Design the nut that clamps a top jaw onto a sliding master jaw in a lathe chuck. It also keeps the top jaw in line. Heights are from the underside of the master jaw's slot lips.

The slot is 14 wide between the lips and 23.5 wide below them. Its floor is 9 down, with 4 mm chamfers in the floor corners and R0.75 at the roots of the lips. The lips are 64.5 long. The top jaw has a 14 mm slot whose mouth is 8.5 up and whose roof is 12.5 up.

Two M12 screws, 25 apart, come from above and end 8 below the datum. Each pulls up to 50 kN. With the screws slack, the nut must shift 16.5 along the slot and stay under the lips throughout. Yearly need: 1,200.

The length comes first: 64.5 of lip less 16.5 of shift leaves 48, so the nut is 46.5 long.

Its shoulders bear on 4 mm of lip at each side. Two screws give 100,000 / (2 x 4 x 46.5) = 269 MPa, which calls for toughened steel. Bar of 42CrMo4 is bought toughened, then milled to section, drilled and tapped. Quenching a finished nut could warp its tongue by more than the 0.04 that it has to spare.

The head is 22 wide and 8.5 thick. At that width its edges stop just where the R0.75 at the lips' roots begins, and 0.5 stays free above the floor. Chamfers of 3.5 clear the slot's lower corners.

The tongue is 13.96 wide, for 0.04 play in both slots, and 12 high. It reaches 3.5 into the top jaw and keeps it in line. It also lengthens the threads, so each screw has 20 mm of engagement.

The part in CadQuery (millimetres):

```python
"""T-nut."""

import cadquery as cq

PLAY = 0.04  # of the tongue in its slots, over both sides
SLOT_W = 14
JAW_BOLT_M = 12
JAW_BOLT_PITCH = 25
TNUT_L, TNUT_W, TNUT_HEAD, TNUT_TONGUE, TNUT_CHAMFER = 46.5, 22, 8.5, 12, 3.5


def mirrored(half):
    return half + [(-u, v) for u, v in reversed(half)]


tongue = (SLOT_W - PLAY) / 2
nut = (
    cq.Workplane("YZ")
    .polyline(mirrored([
        (TNUT_W / 2 - TNUT_CHAMFER, -TNUT_HEAD),
        (TNUT_W / 2, TNUT_CHAMFER - TNUT_HEAD),
        (TNUT_W / 2, 0),
        (tongue, 0),
        (tongue, TNUT_TONGUE),
    ]))
    .close()
    .extrude(TNUT_L / 2, both=True)
    .faces(">Z")
    .workplane()
    .rarray(JAW_BOLT_PITCH, 1, 2, 1)
    .hole(JAW_BOLT_M)
)

result = nut
```
